Please design the foot plate of a small motorised claw. Two identical plates lie face to face and join the claw's motor cage to a robot arm's wrist.

Datum: the claw's axis.
- Four M3 screws run up through both plates into hexagon standoffs, 4.6 mm across flats, on a 24 mm circle at 45°, 135°, 225° and 315°. The screws are 8 mm long with 5 mm heads, and need at least 2.5 mm of thread in the standoff.
- The wrist plate has four pegs, 4.3 mm across, on a 17 mm circle at 0°, 90°, 180° and 270°. They centre the claw and set its angle. To mount the claw, the four 8 mm screws come out, and screws longer by the wrist plate's thickness go in from behind the wrist plate, so that it is clamped flat against the foot plates.

Held out sideways with its load, the claw puts about 0.2 N m on the joint. Use is indoors and dry. We need 600 plates a year.

Everything here is a flat pattern of holes, so I laser-cut it from acrylic sheet, with no second operation.

The screws settle the thickness. Two plates of 2.5 mm make 5 mm, which leaves 3 mm of an 8 mm screw in the standoff, against the 2.5 mm required.

A 34 mm round outline leaves 3.35 mm of acrylic outside the screw holes. Those are 3.3 mm, free for M3. The peg holes are 4.5 mm, 0.2 mm over the pegs, so the pegs locate the claw and the screws only clamp. Between a peg hole and the nearest screw hole 4.6 mm remains.

The load is light: 0.2 N m over screw pairs 17 mm apart is about 6 N a screw.

Both faces are alike, so the plate can't be fitted upside down.

CAD program (build123d, mm):

```python
"""Base disc."""

from build123d import *

DISC_T = 2.5  # black acrylic; two of these discs lie face to face
M3_HOLE = 3.3
DISC_D = 34
STANDOFF_R = 12
MOUNT_HOLE_D, MOUNT_HOLE_R = 4.5, 8.5  # they take the wrist plate's pegs, 4.3 across, which centre and clock the claw

with BuildPart() as disc:
    with BuildSketch():
        Circle(DISC_D / 2)
        with PolarLocations(STANDOFF_R, 4, start_angle=45):
            Circle(M3_HOLE / 2, mode=Mode.SUBTRACT)
        with PolarLocations(MOUNT_HOLE_R, 4):
            Circle(MOUNT_HOLE_D / 2, mode=Mode.SUBTRACT)
    extrude(amount=DISC_T)

result = disc.part
```
